The rod links piston and crank in the hydraulic damper of a prosthetic knee.

Measured from the piston's top face:
- The piston is 11.5 mm high, with an M6 x 1 thread through it and a 6.5 mm centring bore 3 mm deep in its top.
- The crank's eye starts at 73.5 mm and has an M6 x 1 thread 14 mm deep.
- Between them the rod slides 41 mm through a guide bush, a pressure seal and a wiper, all for a 10 mm rod. These are slid on from the eye's end.

The worst load is a push of 6.1 kN, with 203 mm between the damper's end pins. When the leg swings forward, the rod is pulled more lightly. It strokes at every step for years, in oil on one side and damp, dusty air on the other. Yearly need: 5,000.

Seals decide the surface, and buckling asks for the stiffness of steel. 42CrMo4 is turned, then ground and chromed to 9.97 mm, so that the rod slides in its 10 mm bush and resists rust and scoring.

Taken as a plain strut over the whole 203 mm, it buckles at about 24 kN, four times the load. The push must not go through the M6 threads, so each end has a shoulder. At the piston, 6.1 kN on the ring between 6.5 and 9.6 mm diameter is about 156 MPa; at the eye it is about 174 MPa. Both are well inside what a strong aluminium neighbour bears.

A 6.46 mm pilot, 2.5 mm long, centres the piston, which a thread alone would not do. Grooves 2 mm long end both threads clear of the shoulders. The eye end tapers over 1.5 mm, so that the seals open onto the rod without being cut.

The part in build123d (millimetres):

```python
"""Piston rod."""

import math
from itertools import pairwise
from build123d import *

def leg_of(hypotenuse, side):
    return math.sqrt(hypotenuse**2 - side**2)


ROD_D = 10
ROD_LENGTH = 73.5
ROD_STUD = 9
PISTON_HEIGHT = 11.5
PILOT = (6.5, 2.5)
ROD_R, PILOT_R, PISTON_STUD = ROD_D / 2 - 0.015, PILOT[0] / 2 - 0.02, PISTON_HEIGHT - 0.5
ROD_OUTSIDE = [(2.3, -PISTON_STUD), (3, 0.7 - PISTON_STUD), (3, -PILOT[1]), (PILOT_R, 0.3 - PILOT[1]), (PILOT_R, 0), (4.8, 0), (ROD_R, 0.3),
               (ROD_R, ROD_LENGTH - 1.5), (4.5, ROD_LENGTH), (3, ROD_LENGTH), (3, ROD_LENGTH + ROD_STUD - 0.7), (2.3, ROD_LENGTH + ROD_STUD)]
ROD_RELIEFS = [(4.7, -PILOT[1] - 2, -PILOT[1]), (4.7, ROD_LENGTH, ROD_LENGTH + 2)]


def outline(points, plane=Plane.XZ):
    """A face through the points; a third number is the radius of an arc to that point, anticlockwise if positive."""
    edges = []
    for a, b in pairwise([*points, points[0][:2]]):
        start, end = Vector(*a[:2]), Vector(*b[:2])
        if len(b) == 3:
            chord = end - start
            bulge = math.copysign(abs(b[2]) - leg_of(b[2], chord.length / 2), b[2])
            edges.append(Edge.make_three_point_arc(start, (start + end) / 2 + chord.normalized().cross(Vector(0, 0, 1)) * bulge, end))
        else:
            edges.append(Edge.make_line(start, end))
    return plane * Face(Wire(edges))


def backward(points):
    """The same outline from its other end."""
    return [points[-1][:2], *((*a[:2], *(-r for r in b[2:])) for a, b in reversed(list(pairwise(points))))]


def half_section(outside, inside=0):
    """Half the section of a turned piece; inside is an outline, or the diameter of a plain bore."""
    if not isinstance(inside, list):
        inside = [(inside / 2, outside[0][1]), (inside / 2, outside[-1][1])]
    return outline([*outside, *backward(inside)])


def groove_section(d, low, high, inside=False):
    other = 0 if inside else d / 2 + 30
    return outline([(d / 2, low), (other, low), (other, high), (d / 2, high)])


outside = ROD_OUTSIDE
inside = 0
grooves = ROD_RELIEFS
inner_grooves = ()

with BuildPart() as piece:
    revolve(half_section(outside, inside), Axis.Z)
    for groove in grooves:
        revolve(groove_section(*groove), Axis.Z, mode=Mode.SUBTRACT)
    for groove in inner_grooves:
        revolve(groove_section(*groove, inside=True), Axis.Z, mode=Mode.SUBTRACT)

result = piece.part
```
